On a 30 t tracked vehicle, each road wheel hangs on a trailing arm. This part carries the arm's pivot shaft in the side of the hull. Distances are from the outside face of the hull side plate.

- Hull side: 20 mm plate with a 170.3 mm hole. Behind it lies a 100 mm thick block of quenched and tempered 42CrMo4 with a 172 mm seat.
- Shaft: 110 mm, in two bronze bushes of 130 mm outside diameter and 60 mm length, each with a 146 x 6 mm flange, one at each end of this part. Each has a 7 mm grease hole through its wall, 24 mm from the flange.
- The arm's weld begins 53 mm outboard. The outer bush flange and 1 mm of play must fit before it.
- Wheel centre: 355 mm outboard. Worst load there: 96 kN upward.
- Inboard, 250 mm is free.
- The pivot must be greased from outside, among mud and wash water.
- 24 a year.

The wheel overhangs its pivot, so the distance between the bushes decides the length. At 220 mm long, the bush centres lie 160 mm apart. The outer bush then carries 96 x 499 / 160 = 299 kN, or 45 N/mm² on 110 x 60 mm. A shorter housing would raise that.

It is turned from S355 hollow bar, which welds to the hull plate and wastes little in the 130 mm bore. The body is 170 mm across, with a 20 mm wall, and passes through the plate into the block behind. Welds at both share the bending moment. The block's 42CrMo4 would crack beside a cold weld, so the joint is preheated to about 300 °C, welded with low-hydrogen filler and cooled slowly.

Outboard, a 186 mm collar, 46 mm long, seats against the plate and sets the depth without a jig. An M10 grease nipple is tapped into it, 24 mm from the end, where it can be reached from outside the hull. The outer bush is pressed in with its grease hole under the nipple. The bore has 1 mm chamfers at both ends to lead the bushes in. Welding pulls it out of true by more than their press fit allows, so it is first turned to 126 mm, then bored to 130 mm and chamfered once the housing is welded in.

The model, in CadQuery:

```python
"""Arm housing.

Its axis is z, which points outboard. z = 0 is the outboard end; the outside face of the hull side plate lies at z = -46.
"""

import cadquery as cq

NIPPLE = 10
PLAY = 1  # side play of each pin joint
LEAD = 1  # lead-in chamfers
ARMOUR = 20  # plate thickness
TUB = 1000  # inner half width of the lower hull
ARM_INNER = 1085
HOUSING_SEAT, HOUSING_LENGTH, HOUSING_BORE, HOUSING_COLLAR, GREASE_AT = 170, 220, 130, 186, -24
BUSH_FLANGE, WELD_LAND = 6, 12
HOUSING_FACE = ARM_INNER - WELD_LAND - PLAY - BUSH_FLANGE

bore, seat, collar, wall = HOUSING_BORE / 2, HOUSING_SEAT / 2, HOUSING_COLLAR / 2, TUB + ARMOUR - HOUSING_FACE

housing = (
    cq.Workplane("XZ")
    .polyline([
        (bore + LEAD, -HOUSING_LENGTH), (seat - 2, -HOUSING_LENGTH), (seat, 2 - HOUSING_LENGTH), (seat, wall), (collar, wall), (collar, -2), (collar - 2, 0),
        (bore + LEAD, 0), (bore, -LEAD), (bore, LEAD - HOUSING_LENGTH),
    ])
    .close()
    .revolve(360, (0, 0, 0), (0, 1, 0))
)
grease_hole = cq.Workplane("YZ", origin=(0, 0, GREASE_AT)).circle(NIPPLE / 2).extrude(collar)

result = housing.cut(grease_hole)
```
